Design the main body of a lockable 1U server bezel; everything else fastens to it. We need 200,000 a year.

Datum: centre of the chassis front; x to the right, y up, z toward the aisle.

- Envelope: 450 × 43.66 mm, z up to 40.
- Server ears start at x ±212.5 and reach z 9.3. The body overlaps them and must swing 8° about the right one.
- M2.5 thread-forming screws, driven from behind, enter it at (−206, ±16, 13), (205.2, ±11, 13) and (−139.5, −9, 25).
- A latch housing 26 mm wide, its inner end rounded at 9 mm radius, shows through the face from x −194 to the left end, above z 18.
- A 30 mm badge sits at (0, −2) on z 29.7, with 4.6 mm pegs at (±8.5, 0) and (0, −8.5) from its centre.
- A 3 mm wide barb catches the lower edge at x 201.5, z 12.

It bears 100 N forward at mid-length and a 30 N squeeze across its height. At least 20% of the front stays open for air. Static must pass to the screws.

The pull bends a 427 mm span with 10,700 N mm, so the body needs depth and a stiff metal that conducts. I choose die-cast zinc, painted, with the screw bosses left bare.

A hollow bar fills the lower half, with 1.8 mm walls. Its flange is 19 mm deep at mid-length; with the badge seat it gives about 130 mm³, hence 82 MPa. Four struts, 9.5 mm wide, carry a top rail of 2.2 × 6 mm and leave five openings, about 26% of the front. Over its 96.5 mm span the rail sees at most 150 MPa from the squeeze.

Beyond the ears' inner faces the back rises by 8°, for the swing. The bosses are cored from 2.35 to 2.2 mm, 7 mm deep, so the screws form their own threads. Outer walls have 1° of draft and inner walls 2°. Only the barb's window and a small round hole beside it need a slide.

CAD program (FreeCAD, mm):

```python
"""Bar."""

import FreeCAD as App
import Part
from FreeCAD import Vector
from math import copysign, cos, radians, sin, tan

LENGTH, HEIGHT = 442, 42
RIM, FACE = 9.5, 33.5  # z of the back edges and of the face; the chassis front is at z 0
WALL, STRUT_WALL, RAIL_T = 1.8, 2.5, 2.2
DRAFT, CORE_DRAFT, ROOT_R = 1, 2, 0.5
CREASE_X, CREASE_R, FACET = 158, 60, 12  # the ends fall back from the crease by FACET degrees
SLOPE_Y, SLOPE, SLOPE_R = -1, 31, 5  # the struts fall back from SLOPE_Y by SLOPE degrees
TOP_R, LOWER_BEVEL, END_LEAN, END_BEVEL = 2.5, 1.2, 5, 0.6
STRUT_X, STRUT_W = (53, 139.5), 9.5
VENT_Y, VENT_X, VENT_R, RAIL_TOP = 2.2, 190, 2, 15.5
FLARE_X, FLARE_Y, FLARE_R, FLARE_END_R = 156, 15.5, 25, 6
BEVEL_W, BEVEL_DEPTH, RAIL_BLEND, RAIL_R = 3, 0.9, 1.2, 0.6
LIP_CUT = 0.6  # taken off the back of the vents' lips, where fingers hook in
ARCH_Z, ARCH_X, ARCH_R = 14.5, (156, 190), 80  # the lower flange is shallower in the middle; the die parts at ARCH_Z
LUG_Y, LUG_Z, LUG_R = 16, 10.2, 3
SWING = 8  # over the rack ears the bar's back rises by this angle, so that the bezel swings out freely
RIB_X, RIB_END, RIB_Z, RIB_T = 50, 8, 23, 1.4  # cross ribs behind the inner struts
SNAP_X, SNAP_W, SNAP_H = 201.5, 3.6, 2.5  # window in the lower flange
HANG_X, HANG_Z, HANG_D = 214, 14, 1.8  # hole in the lower flange
POCKET_X, POCKET_W, POCKET_R = -194, 26, 9
BADGE_D, BADGE_Y, BADGE_SEAT, BADGE_H = 30, -2, 29.7, 5
BADGE_GAP = 0.3
PEGS = [(-8.5, 0), (8.5, 0), (0, -8.5)]
PEG_HOLE = 4.8
PLATE = 2
PLAY = 0.2
SCREW_PITCH = 0.45
PILOT_D, PILOT_END_D, PILOT_DEPTH = 2.35, 2.2, 7  # the cored hole that this screw takes in zinc
CLEAR_D, BOSS_D, BOSS_Z = 2.8, 5, 13
EAR_X = 212.5
END_PLAY = 0.3
HOOK_SCREWS = [(-7, -11), (-7, 11)]
LOCK_X = -203
POCKET_FLOOR = 18
LATCH_SCREWS = [(-3, -16), (-3, 16)]
HOLDER_AT = (-STRUT_X[1], -9)
HOLDER_Z = 25
END = LENGTH / 2
HOOK_X = EAR_X - END_PLAY

ORIGIN, X_AXIS, Z_AXIS = Vector(0, 0, 0), Vector(1, 0, 0), Vector(0, 0, 1)


def rise(run, angle):
    return run * tan(radians(angle))


def slope_plane(offset=0):
    normal = Vector(0, sin(radians(SLOPE)), cos(radians(SLOPE)))
    return Vector(0, SLOPE_Y, FACE) + normal * offset, normal


def end_plane(side, angle=90 + END_LEAN, offset=0):
    return tilted(side * END, FACE - rise(END - CREASE_X, FACET), side * angle, offset)


def tilted(x, z, angle, offset=0):
    """A plane along y through x and z, whose normal leans from +z toward +x by the angle."""
    normal = Vector(sin(radians(angle)), 0, cos(radians(angle)))
    return Vector(x, 0, z) + normal * offset, normal


def beyond(plane):
    """All that lies on the side of the plane to which its normal points."""
    point, normal = plane
    return Part.makeCylinder(1.5 * LENGTH, LENGTH, point, normal)


def corners(x0, y0, x1, y1, z):
    return [Vector(x0, y0, z), Vector(x1, y0, z), Vector(x1, y1, z), Vector(x0, y1, z)]


def both_sides(points, radii):
    """The right half of an outline, followed by its mirror image."""
    return points + [(-x, y) for x, y in reversed(points)], radii + radii[::-1]


def rounded(points, radii=(), grow=0):
    """A polygon with a radius at each corner that has one. A convex one can grow on all sides."""
    radii = list(radii) + [0] * (len(points) - len(radii))
    radii = [radius + grow if radius else 0 for radius in radii]
    arcs = []
    for i, (point, radius) in enumerate(zip(points, radii)):
        back = (points[i - 1] - point).normalize()
        ahead = (points[(i + 1) % len(points)] - point).normalize()
        inward = (back + ahead).normalize()
        half = back.getAngle(ahead) / 2
        corner = point - inward * (grow / sin(half))
        start = corner + back * (radius / tan(half))
        middle = corner + inward * (radius / sin(half) - radius)
        end = corner + ahead * (radius / tan(half))
        arcs.append((start, middle, end))
    edges = []
    for i, (start, middle, end) in enumerate(arcs):
        edges.append(Part.LineSegment(arcs[i - 1][2], start).toShape())
        if radii[i]:
            edges.append(Part.Arc(start, middle, end).toShape())
    return Part.Wire(edges)


def flared(outline, run, angle, radii=()):
    """A block that starts at the outline and widens along its run by the angle."""
    far = [point + run for point in outline]
    rims = [rounded(outline, radii), rounded(far, radii, rise(run.Length, angle))]
    return Part.makeLoft(rims, True, True)


def beam(width, start, end, angle):
    """A beam along x that runs on past the ends, and narrows from start to end by the angle."""
    wide = width / 2
    narrow = wide - rise(abs(end - start), angle)
    section = [(-wide, start), (wide, start), (narrow, end), (-narrow, end), (-wide, start)]
    outline = Part.makePolygon([Vector(-END - 10, y, z) for y, z in section])
    return Part.Face(outline).extrude(Vector(2 * (END + 10), 0, 0))


def hull(inside=False):
    """The bar's outer form, or the form of its hollow; both run on past the ends."""
    wall, strut_wall, widest, taper = (WALL, STRUT_WALL, RIM, CORE_DRAFT) if inside else (0, 0, ARCH_Z, DRAFT)
    form = beam(HEIGHT - 2 * wall, widest, FACE - wall, taper)
    for side in (-1, 1):
        form = form.cut(beyond(tilted(side * CREASE_X, FACE, side * FACET, -wall)))
    creases = [
        e for e in form.Edges
        if e.CenterOfMass.z > FACE - wall - 0.01 and abs(e.CenterOfMass.x) > CREASE_X / 2
    ]
    form = form.makeFillet(CREASE_R - wall, creases)

    plane = slope_plane(-strut_wall)
    form = form.cut(beyond(plane))
    slope = next(f for f in form.Faces if abs(f.normalAt(0, 0).dot(plane[1])) > 0.9999)
    slope_edges = sorted(slope.Edges, key=lambda e: e.CenterOfMass.y)[:-1]  # all but the top one
    form = form.makeFillet(SLOPE_R - wall, slope_edges)

    upper = max(form.Faces, key=lambda f: f.CenterOfMass.y)
    form = form.makeFillet(TOP_R - wall, [e for e in upper.Edges if e.BoundBox.ZMin > widest + 1])
    lower = min(form.Faces, key=lambda f: f.CenterOfMass.y)
    lower_edges = [e for e in lower.Edges if e.BoundBox.ZMin > widest + 1]
    if inside:
        return form.makeFillet(LOWER_BEVEL, lower_edges)
    return form.makeChamfer(LOWER_BEVEL, lower_edges).fuse(beam(HEIGHT, widest, RIM, DRAFT))


def bar_hollow():
    """The hollow between the corner lugs."""
    top = LUG_Y - rise(FACE - LUG_Z, CORE_DRAFT)
    points, radii = both_sides([(HEIGHT, 0), (HEIGHT, LUG_Z), (LUG_Y, LUG_Z), (top, FACE)], [0, 0, LUG_R, 0])
    outline = rounded([Vector(-LENGTH, y, z) for y, z in points], radii)
    between_lugs = Part.Face(outline).extrude(Vector(2 * LENGTH, 0, 0))
    # the top rail is thicker than the other walls
    rail_x, rail_y = VENT_X + VENT_R, HEIGHT / 2 - RAIL_T
    rail = flared(corners(-rail_x, rail_y, rail_x, rail_y + HEIGHT, RIM), Vector(0, 0, FACE), CORE_DRAFT)
    between_ends = flared(
        corners(STRUT_WALL - END, -HEIGHT, END - STRUT_WALL, HEIGHT, RIM), Vector(0, 0, FACE), -CORE_DRAFT
    )
    return between_ends.fuse(between_lugs).common(hull(True)).cut(rail)


def flange_arch():
    """What is left out of the lower flange."""
    points, radii = both_sides([(END, 0), (END, RIM), (ARCH_X[1], RIM), (ARCH_X[0], ARCH_Z)], [0, 0, ARCH_R, ARCH_R])
    outline = rounded([Vector(x, 2 * WALL - HEIGHT / 2, z) for x, z in points], radii)
    return Part.Face(outline).extrude(Vector(0, -HEIGHT, 0))


def badge_recess():
    at = Vector(0, BADGE_Y, BADGE_SEAT)
    recess = Part.makeCone(BADGE_D / 2 + BADGE_GAP, BADGE_D / 2 + BADGE_GAP + PLAY, BADGE_H, at)
    recess = recess.rotated(at, Z_AXIS, 90)  # the seam lies where the recess is open
    floor_edge = min(recess.Edges, key=lambda e: e.CenterOfMass.z)
    return recess.makeFillet(BADGE_GAP, [floor_edge])


def openings(angle):
    """The middle opening and the two to its right, narrowing from the face to the rail by the angle."""
    top, (inner, outer) = HEIGHT / 2 + 5, STRUT_X
    plans = []
    for x0, x1 in ((STRUT_W / 2 - inner, inner - STRUT_W / 2), (inner + STRUT_W / 2, outer - STRUT_W / 2)):
        plans.append((corners(x0, VENT_Y, x1, top, FACE), [VENT_R, VENT_R]))
    x0 = outer + STRUT_W / 2
    flare = [(x0, VENT_Y), (FLARE_X, VENT_Y), (VENT_X, FLARE_Y), (VENT_X, top), (x0, top)]
    plans.append(([Vector(x, y, FACE) for x, y in flare], [VENT_R, FLARE_R, FLARE_END_R]))
    return [flared(plan, Vector(0, 0, RAIL_TOP - FACE), -angle, radii) for plan, radii in plans]


def lip_lands():
    """What is left out behind the vents' lower lips, which would otherwise end in a sharp edge."""
    point, normal = slope_plane(LIP_CUT - STRUT_WALL)
    sheet = Part.Face(Part.Wire(Part.makeCircle(LENGTH, point, normal)))
    kept = Part.makeBox(LENGTH, HEIGHT / 2 + FLARE_Y, FACE, Vector(BADGE_D / 2 + 2 * WALL, -HEIGHT / 2, 0))
    lands = []
    for opening in openings(2 * CORE_DRAFT):
        for face in sheet.common(opening).Faces:
            land = face.extrude(Vector(0, -STRUT_WALL, 0)).common(kept)
            lands += [land, land.mirror(ORIGIN, X_AXIS)]
    return lands[0].multiFuse(lands[1:])


def vents():
    """Five openings between four struts, which blend into the top rail."""
    cutters = []
    for opening in openings(CORE_DRAFT):
        floor_edges = [e for e in opening.Edges if e.CenterOfMass.z < RAIL_TOP + 0.1]
        cutters.append(opening.makeFillet(RAIL_BLEND, floor_edges))
    rims = []
    for grow, depth in ((-BEVEL_W / 3, 4 * BEVEL_DEPTH / 3), (2 * BEVEL_W, -BEVEL_DEPTH)):  # the bevel round the flare
        start, corner = ((y - SLOPE_Y) / cos(radians(SLOPE)) - grow for y in (VENT_Y + 2 * BEVEL_W, FLARE_Y + 0.5))
        outline = [(FLARE_X + 2, start), (VENT_X + grow, corner), (VENT_X + grow, HEIGHT), (FLARE_X + 2, HEIGHT)]
        point, normal = slope_plane(-depth)
        up = normal.cross(X_AXIS)
        rims.append(rounded([point + X_AXIS * x + up * y for x, y in outline], [0, FLARE_END_R + grow]))
    bevel = Part.makeLoft(rims, True, True)
    middle, right = cutters[0], cutters[1:] + [bevel]
    return middle.multiFuse(right + [cutter.mirror(ORIGIN, X_AXIS) for cutter in right])


def boss_places():
    latch = [Vector(LOCK_X + x, y, BOSS_Z) for x, y in LATCH_SCREWS]
    hook = [Vector(HOOK_X + x, y, BOSS_Z) for x, y in HOOK_SCREWS]
    return latch + hook + [Vector(*HOLDER_AT, HOLDER_Z)]


def cut_with_roots(body, tool):
    """The body without the tool, rounded where the tool runs into the body's surface."""
    old_edges = Part.Compound(body.Edges + tool.Edges)

    def is_new(edge):
        middle = edge.valueAt((edge.FirstParameter + edge.LastParameter) / 2)
        return old_edges.distToShape(Part.Vertex(middle))[0] > 0.01

    body = body.cut(tool)
    return body.makeFillet(ROOT_R, [e for e in body.Edges if is_new(e)])


def bar_core():
    """The hollow, with what stands in it."""
    # cross ribs, the badge's seat and five screw bosses
    core = bar_hollow()
    for x in (-RIB_X, RIB_X):
        rib = flared(
            corners(x - RIB_T / 2, RIB_END - HEIGHT, x + RIB_T / 2, RIB_END, RIB_Z),
            Vector(0, 0, FACE - RIB_Z), DRAFT,
        )
        core = cut_with_roots(core, rib)
    seat_r = BADGE_D / 2 + WALL
    seat_at = Vector(0, BADGE_Y, BADGE_SEAT - WALL)
    seat = Part.makeCone(seat_r, seat_r + 2 * PLAY, BADGE_H + WALL, seat_at)
    core = cut_with_roots(core, seat.rotated(seat_at, Z_AXIS, 90))  # the seam lies outside the hollow
    for place in boss_places():
        height = FACE - place.z
        boss = Part.makeCone(BOSS_D / 2, BOSS_D / 2 + rise(height, DRAFT), height, place)
        if place.x > POCKET_X:
            core = cut_with_roots(core, boss)
        else:
            core = core.cut(boss.rotated(place, Z_AXIS, copysign(90, place.y)))  # the seam lies in the web
    for x, y in LATCH_SCREWS:  # webs tie the latch's bosses to the walls
        web_x, web_y = LOCK_X + x, y + copysign(BOSS_D / 2, y)
        web = flared(
            corners(
                web_x - (BOSS_D - 1) / 2, web_y - BOSS_D / 2, web_x + (BOSS_D - 1) / 2, web_y + BOSS_D / 2, BOSS_Z
            ),
            Vector(0, 0, FACE - BOSS_Z), DRAFT,
        )
        core = core.cut(web)
    return core


bar = hull()
for side in (-1, 1):
    bar = bar.cut(beyond(end_plane(side)))
    bar = bar.cut(beyond(end_plane(side, 45 + FACET, -END_BEVEL / 2)))
    bar = bar.cut(beyond(tilted(side * EAR_X, RIM, side * (180 - SWING))))
bar = bar.cut(bar_core())
bar = bar.cut(flange_arch()).cut(vents()).cut(lip_lands()).cut(badge_recess())

rail = [
    e for e in bar.Edges
    if abs(e.CenterOfMass.z - RAIL_TOP) < 0.1 and e.CenterOfMass.y > HEIGHT / 2 - 0.1
]
bar = bar.makeFillet(RAIL_R, rail)  # it runs on round the vents' rims

pocket = flared(
    corners(-LENGTH, -POCKET_W / 2, POCKET_X, POCKET_W / 2, POCKET_FLOOR),
    Vector(0, 0, FACE - POCKET_FLOOR), DRAFT, [0, POCKET_R, POCKET_R],
)
bar = bar.cut(pocket)

# The screws' cored holes, each with a lead-in.
for place in boss_places():
    bar = bar.cut(Part.makeCone(PILOT_D / 2, PILOT_END_D / 2, PILOT_DEPTH, place))
    bar = bar.cut(Part.makeCone(CLEAR_D / 2, PILOT_END_D / 2, SCREW_PITCH, place))

for x, y in PEGS:
    peg_hole = Part.makeCone(
        PEG_HOLE / 2 + rise(WALL, CORE_DRAFT), PEG_HOLE / 2, WALL, Vector(x, BADGE_Y + y, BADGE_SEAT - WALL)
    )
    bar = bar.cut(peg_hole)

flange_y = -(HEIGHT / 2 - WALL - 0.5)
snap_z = BOSS_Z - PLATE / 2
window_x, window_z = (SNAP_X - SNAP_W / 2, SNAP_X + SNAP_W / 2), (snap_z - SNAP_H / 2, snap_z + SNAP_H / 2)
window = flared(
    [
        Vector(window_x[0], flange_y, window_z[0]),
        Vector(window_x[1], flange_y, window_z[0]),
        Vector(window_x[1], flange_y, window_z[1]),
        Vector(window_x[0], flange_y, window_z[1]),
    ],
    Vector(0, -2 * WALL, 0), CORE_DRAFT, [0.3] * 4,
)
hang_hole = Part.makeCone(
    HANG_D / 2, HANG_D / 2 + rise(2 * WALL, CORE_DRAFT), 2 * WALL, Vector(HANG_X, flange_y, HANG_Z), Vector(0, -1, 0)
)
bar = bar.cut(window).cut(hang_hole)

result = bar
Part.show(result)
```
